This is the side cover between the upper and lower runs of a rubber track on a beach robot. It hides the arms and dampers but leaves the hubs open to a hose.

Coordinates are (y rearward, z above ground), in mm. It lies flat on four supports with M6 threads in pairs: y −278 and −260 at z 226; −113 and −95 at 151; 265 and 283 at 151; 429 and 447 at 216. Four wheel hubs with 50 mm caps sit at y −241, −24, 193 and 410, z 91. An 80 mm roller sits at (236, 267). All must stay reachable with the machine at rest.

Room is y −376 to 560 and z 70 to 290, but the track cuts off both lower corners: below about a line from (−376, 95) to (−335, 70) in front, and from (480, 70) to (560, 155) behind. It carries only its own weight, thrown sand and the odd boot, in salt air. Forty a year, left and right alike.

A flat cover with an irregular outline, forty times a year, is a laser job. I use 3 mm 5052 sheet, which stands salt air well, and powder coat it. Hands and hoses come near, so the cut edges are first broken by 0.3 mm on both faces in a deburring machine; the model leaves them square.

The lower edge follows the wheels. It hangs in lobes between the hubs, down to about 103 mm above the ground, and arches over each hub so that the whole 50 mm cap is open. At the top, a 110 mm round cut centred near the roller leaves that open too. The sheet is about 870 mm long and stays clear of the track at both ends.

Eight 6.6 mm holes match the supports. Rows of 3 mm slots run along the upper part, with short ones in the lobes and two arcs at the front. Being symmetrical through its thickness, one cut part serves either side.

The model, in build123d:

```python
"""Skirt, drawn flat: X is the brief's y (rearward), Y is its z (above ground), and the sheet's thickness runs up from Z = 0."""

import math
from build123d import *

UP = (0, 0, 1)
CUT = Mode.SUBTRACT
CLEAR = {3: 3.4, 4: 4.5, 5: 5.5, 6: 6.6, 8: 9, 10: 11}
ROLLER, ROLLER_D = (236, 267), 80
PIVOTS, PIVOT_Z = [-349 + 217 * k for k in range(4)], 137
SKIRT_T = 3
SKIRT_Y = (-366, 504)
SKIRT_TOP = 258
SKIRT_PAIR = 18
TAB_REACH = (28, 14)
TABS = [(PIVOTS[1], 1), (PIVOTS[3], -1)]  # the pivot that carries it, and the way it points
STAY_REACH = 71
STAYS = [(-198, 226, -1), (367, 216, 1)]


def outline(points, plane=Plane.XY):
    """A sketch through corners (u, v), or (u, v, radius) where they are rounded."""
    runs = []
    for before, here, after in zip([points[-1], *points], points, [*points[1:], points[0]]):
        p = Vector(*here[:2])
        if len(here) > 2 and here[2]:
            a, b = (Vector(*before[:2]) - p).normalized(), (Vector(*after[:2]) - p).normalized()
            half, r = math.acos(a.dot(b)) / 2, here[2]
            runs.append([p + a * (r / math.tan(half)), p + (a + b).normalized() * (r / math.sin(half) - r), p + b * (r / math.tan(half))])
        else:
            runs.append([p])
    edges = []
    for run, following in zip(runs, [*runs[1:], runs[0]]):
        if len(run) > 1:
            edges.append(Edge.make_three_point_arc(*run))
        if (following[0] - run[-1]).length > 1e-6:
            edges.append(Edge.make_line(run[-1], following[0]))
    return plane * Face(Wire(edges))


def taut(circles):
    """The arcs and straights of a band drawn anticlockwise round circles (u, v, radius)."""
    leaves = [math.atan2(b[1] - a[1], b[0] - a[0]) - math.acos((a[2] - b[2]) / math.dist(a[:2], b[:2])) for a, b in zip(circles, [*circles[1:], circles[0]])]

    def on(circle, angle):
        return Vector(circle[0] + circle[2] * math.cos(angle), circle[1] + circle[2] * math.sin(angle))

    edges = []
    for k, circle in enumerate(circles):
        start, wrap = leaves[k - 1], (leaves[k] - leaves[k - 1]) % math.tau
        edges.append(Edge.make_three_point_arc(*(on(circle, start + wrap * f) for f in (0, 0.5, 1))))
        edges.append(Edge.make_line(on(circle, leaves[k]), on(circles[(k + 1) % len(circles)], leaves[k])))
    return edges


def lobed(circles, plane=Plane.XY):
    return plane * Face(Wire(taut(circles)))


def slot(a, b, width, plane=Plane.XY):
    return lobed([(*a, width / 2), (*b, width / 2)], plane)


def pegs(d, length, points=((0, 0),), way=UP, mode=Mode.ADD):
    add([Solid.make_cylinder(d / 2, length, Plane(origin=Vector(p), z_dir=way)) for p in points], mode=mode)


def holes(d, depth, points=((0, 0),), way=UP):
    pegs(d, depth, points, way, CUT)


def pair(y, z):
    return [(y + s * SKIRT_PAIR / 2, z) for s in (-1, 1)]


SKIRT_SCREWS = [p for y, way in TABS for p in pair(y + way * TAB_REACH[0], PIVOT_Z + TAB_REACH[1])] + [p for y, z, way in STAYS for p in pair(y + way * STAY_REACH, z)]

(front, rear), top, vent = SKIRT_Y, SKIRT_TOP, 3
hem = [(front, 139, 8), (PIVOTS[0] + 15, 139, 20)]
for y in PIVOTS[1:]:
    hem += [(y - 120, 186, 105), (y, 87, 55)] if y == PIVOTS[1] else [(y - 108, 174, 100), (y, 89, 55)]
hem += [(395, 169, 110), (rear + 4, 149, 12), (rear - 14, top - 8, 14), (420, top + 2, 60), (ROLLER[0], top), (-265, top, 30), (front, 221, 14)]
vents = [((y, 210), (y, 240)) for y in [*range(-246, -145, 20), *range(316, 407, 18)]]
vents += [((y - 13, 209), (y, 237)) for y in range(-38, 179, 18)]
vents += [((y - half, z + 9 * k), (y + half, z + 9 * k)) for y, z, half in ((PIVOTS[1], 152, 8), (PIVOTS[2], 162, 15), (PIVOTS[3], 152, 8)) for k in range(3)]
with BuildPart() as skirt:
    extrude(outline(hem), SKIRT_T)
    holes(ROLLER_D + 30, SKIRT_T, [(ROLLER[0] + 4, ROLLER[1] + 14)])
    extrude([slot(a, b, vent) for a, b in vents], SKIRT_T, UP, mode=CUT)
    with BuildSketch():
        for start in (20, 200):
            SlotArc(Edge.make_circle(21, Plane((-329, 185, 0)), start, start + 140), vent)
    extrude(amount=SKIRT_T, mode=CUT)
    holes(CLEAR[6], SKIRT_T, SKIRT_SCREWS)
    holes(9, SKIRT_T, [(y, PIVOT_Z - 8) for y, _ in TABS])
    holes(16, SKIRT_T, [(PIVOTS[2], PIVOT_Z)])

result = skirt.part
```
